A geared motor steers the drive wheel of a driverless truck through a large ring gear. Design the small gear on the motor's shaft.

- Motor output: 38.5 N m at 86 rpm, 75 N m at peak, in both directions.
- Ring gear: 123 teeth, module 2, 20° pressure angle, 20 mm face. It must get at least 200 N m and turn at 70°/s or more.
- The motor's seat is bored afterwards, so the centre distance can follow the gear.
- Shaft: 16 mm diameter, 23.5 long below a 20 mm shoulder, with a round-ended 5 x 5 x 20 key. A 22 mm washer and a screw in the shaft's end clamp the gear against the shoulder.
- The ring gear's face lies 2 to 22 below the shoulder.
- Dry room, occasional grease. Yearly need: 300.

Torque and speed allow ratios from 5.2 to 7.4, so 17 to 23 teeth. I take 20: the ratio is 6.15, which gives 237 N m before losses and 84°/s, and the teeth are not undercut.

At peak the tooth force is 75 N m / 0.020 m = 3.75 kN. Over the shared 20 mm face that is about 290 MPa at the root. The pinion's teeth work six times as often as the ring's, so I use C45, hobbed and then induction-hardened.

The width is 24. That covers the ring's face with 2 mm over at each end, and it stands 0.5 past the shaft's end, so the washer clamps the gear and not the shaft. The 16 bore has a 5 mm keyway that reaches 10.3 from the axis and leaves 7.2 under the tooth root. The key's round ends leave 15 mm of straight flank, 2 mm high in the gear, which sees about 310 MPa at peak. Quenched and tempered C45 yields at 370 MPa in this size, so I buy the bar in that state. Each tooth is cut 0.1 thin for backlash.

CAD program (build123d, mm):

```python
"""Steering pinion. z = 0 is the washer's end; the shaft's shoulder meets the gear at z = 24."""

import math
from build123d import *

SIDES = (1, -1)
UP = (0, 0, 1)
RIGHT = (1, 0, 0)
REAR = (0, 1, 0)
MODULE = 2
PINION_TEETH = 20
BACKLASH = 0.1
PINION_W = 24
PINION_BORE = 16
KEY_W = 5
KEYWAY_TO = 10.3
LOW = (Align.CENTER, Align.CENTER, Align.MIN)


def at(point, axis=UP, x=None):
    """The place whose z runs along axis."""
    return Plane(origin=point, x_dir=x or (REAR if abs(axis[0]) > 0.9 else RIGHT), z_dir=axis).location


def polar(radius, angle, centre=(0, 0)):
    return (centre[0] + radius * math.cos(math.radians(angle)), centre[1] + radius * math.sin(math.radians(angle)))


def block(x, y, z, radius=0, mode=Mode.ADD):
    """A box between three pairs of limits, with its upright edges rounded."""
    with BuildSketch(Plane.XY.offset(z[0]), mode=Mode.PRIVATE) as plan:
        with Locations((sum(x) / 2, sum(y) / 2)):
            RectangleRounded(x[1] - x[0], y[1] - y[0], radius) if radius else Rectangle(x[1] - x[0], y[1] - y[0])
    extrude(at((0, 0, z[0])) * plan.sketch_local, amount=z[1] - z[0], mode=mode)


def bosses(points, axis, d, length, mode=Mode.ADD):
    with Locations(*[at(p, axis) for p in points]):
        Cylinder(d / 2, length, align=LOW, mode=mode)


def holes(points, axis, d, depth):
    bosses(points, axis, d, depth, Mode.SUBTRACT)


def gear_outline(teeth):
    """Involute teeth at 20 degrees, with a gap on +x."""
    pitch_r = MODULE * teeth / 2
    base_r, tip_r, root_r = pitch_r * math.cos(math.radians(20)), pitch_r + MODULE, pitch_r - 1.25 * MODULE

    def half_tooth(r):
        pressure = math.acos(min(base_r / r, 1))
        return math.degrees((math.pi * MODULE / 2 - BACKLASH) / (2 * pitch_r) + math.tan(math.radians(20)) - math.radians(20) - math.tan(pressure) + pressure)

    foot_r, edges = max(base_r, root_r), []
    for k in range(teeth):
        middle = 360 * (k + 0.5) / teeth
        for way in SIDES:
            edges.append(Edge.make_three_point_arc(*(polar(r, middle + way * half_tooth(r)) for r in (foot_r, pitch_r, tip_r))))
            if foot_r > root_r:
                edges.append(Edge.make_line(*(polar(r, middle + way * half_tooth(r)) for r in (root_r, foot_r))))
        edges.append(Edge.make_three_point_arc(*(polar(tip_r, middle + way * half_tooth(tip_r)) for way in (-1, 0, 1))))
        edges.append(Edge.make_three_point_arc(*(polar(root_r, middle + a) for a in (half_tooth(root_r), 180 / teeth, 360 / teeth - half_tooth(root_r)))))
    return Face(Wire(edges))


with BuildPart() as pinion:
    extrude(gear_outline(PINION_TEETH), amount=PINION_W, dir=UP)
    holes([(0, 0, 0)], UP, PINION_BORE, PINION_W)
    block((0, KEYWAY_TO), (-KEY_W / 2, KEY_W / 2), (0, PINION_W), mode=Mode.SUBTRACT)

result = pinion.part
```
